Openings in the outer face of a hip drive's mounting plate must be closed against fingers and dust. Measured from the hip axis, forward and up, the openings lie between -62 and -18 along and -78 and 30 in height. A shell's rim frames the plate at -74 behind, 82 above and -122 below, with 12 mm inside corners at the rear, and stands 3 mm proud. M4 threads are ready at (-62, 62) and (-62, -102). From 10 to 35 forward, a column tube passes 3 mm outside the plate, and brackets begin at 35. The cover carries no load beyond a knock. 600 a year.

Only 3 mm lies between plate and column tube, so this has to be a flat sheet. I take 0.8 mm S235, laser-cut and powder-coated. It can be thin because the plate backs it nearly everywhere.

The sheet runs from -73.5 to 26 along and from -120.5 to 81.5 in height. That leaves 0.5 mm to the rim behind and above and 1.5 below, and the rear corners follow its 12 mm radius. The front edge tucks 16 mm behind the column tube and ends 9 mm short of the brackets.

Both screws sit at the rear. A button head is 2.2 mm high, which with the sheet would use up the whole 3 mm under the tube. The front edge needs no screw, since the tube keeps it from lifting more than about 2 mm. The holes are 4.5 mm for M4.

The model, in CadQuery:

```python
"""Hip side cover."""

import cadquery as cq

CLEAR = {3: 3.4, 4: 4.5, 5: 5.5, 6: 6.6, 8: 9, 10: 10.2}  # clearance holes
COVER_T = 0.8
BOX_X = (-77, 249)
BOX_Z = (-125, 85)
BOX_R = 15
BOX_T = 3
BOX_REAR, FLOOR_Z, CEILING_Z = BOX_X[0] + BOX_T, BOX_Z[0] + BOX_T, BOX_Z[1] - BOX_T
SHELL_PLAY = 1.5
SIDE_COVER_END, SIDE_COVER_SCREWS = 26, [(-62, 62), (-62, -102)]

rear, low, high, corner = BOX_REAR + 0.5, FLOOR_Z + SHELL_PLAY, CEILING_Z - 0.5, BOX_R - BOX_T
cover = (
    cq.Workplane("XZ")
    .moveTo(rear, low)
    .rect(SIDE_COVER_END - rear, high - low, centered=False)
    .pushPoints(SIDE_COVER_SCREWS)
    .circle(CLEAR[4] / 2)
    .extrude(COVER_T / 2, both=True)
    .edges("|Y and <X")
    .fillet(corner)
    .edges("|Y and >X")
    .fillet(2)
)

result = cover
```
